An empty, inert canister hangs under a training drone to give it the drag of bulky cargo. Its body is a plastic pipe, 114.3 mm outside with a 6 mm wall, and we need its rounded front end.

Measure forward from the pipe's front edge, along its axis. The pipe and its rear end together take up 180 mm, and the whole canister must be 270 to 330 mm long. A sheet-metal wall crosses above the front end, 29 to 31 mm ahead of the edge, with its lower edge 56 mm above the axis. The front end must pass under it. A 6.5 mm hole goes through the top of the pipe, 8 mm behind its front edge. It takes a peg that reaches 5 mm deep and locates the pipe, and must stay open for it.

It carries no load but the air and its own weight, which shakes at up to 15 g in a hard landing. It is never removed. Keep it light, as every gram is flown. 120 a year.

The nose is half an ellipsoid, 120 mm long, which makes the canister 300 mm in all. It starts flush with the pipe at 114.3 mm and tapers from the first millimetre. That matters at the wall: 29 mm forward its radius is 55.5 mm, so it passes with 0.5 mm to spare, where a straight start at 57.15 mm would hit. The gap is small and needs checking on the first pipes, since their diameter varies. The spigot's play can also let the nose sit 0.4 mm high, which leaves only 0.1 mm, so hold it down in the pipe, away from the peg hole, while the glue sets.

A hollow, doubly curved shell in small numbers suits powder printing in PA12. The wall is 2 mm at the rim and the tip and thins to 1.9 mm between; spigot and ledge are 2 mm thick too. The nose weighs about 80 g, and at 15 g it pulls with only 12 N, which this wall bears with ease. With 4 mm throughout it would weigh about 160 g, and the extra 80 g would be flown for nothing.

A spigot 15 mm long enters the pipe. It is 0.4 mm smaller in radius than the pipe's bore, which leaves room for glue and for a pipe that isn't quite round. The spigot runs under the peg hole, but the peg goes only 5 mm into the 6 mm wall, so it ends 1 mm short of the bore and clears the spigot. Glue that gets into the peg hole must be wiped out before it sets, or the peg won't enter. Its tip is chamfered by 1 mm. Inside, a ledge ties the spigot to the shell. It reaches out to a radius of 56.15 mm, the middle of the shell's wall; if it stopped at the wall's inner face, at 55.15 mm, the two would barely touch. Since the end never comes off, glue is enough and no screws are needed.

CAD program (CadQuery, mm):

```python
"""Dummy nose."""

import cadquery as cq

DUMMY_D = 114.3
DUMMY_WALL = 6
NOSE_CAP_L = 120
CAP_WALL = 2
CAP_SPIGOT = 15
CAP_PLAY = 0.4


def dummy_cap(outside, inside):
    """A rounded end on z = 0 with a spigot below it; outside and inside are its solid domes."""
    spigot = DUMMY_D / 2 - DUMMY_WALL - CAP_PLAY
    bore = spigot - CAP_WALL
    ring = (
        cq.Workplane("XZ")
        .polyline([
            (bore, -CAP_SPIGOT),
            (spigot - 1, -CAP_SPIGOT),
            (spigot, 1 - CAP_SPIGOT),
            (spigot, 0),
            (DUMMY_D / 2 - CAP_WALL / 2, 0),
            (DUMMY_D / 2 - CAP_WALL / 2, CAP_WALL),
            (bore, CAP_WALL),
        ])
        .close()
        .revolve(360, (0, 0, 0), (0, 1, 0))
    )
    return outside.cut(inside).union(ring)


def dome(inset):
    a = DUMMY_D / 2 - inset
    b = NOSE_CAP_L - inset
    return (
        cq.Workplane("XZ")
        .moveTo(a, 0)
        .ellipseArc(a, b, 0, 90)
        .lineTo(0, 0)
        .close()
        .revolve(360, (0, 0, 0), (0, 1, 0))
    )


result = dummy_cap(dome(0), dome(CAP_WALL))
```
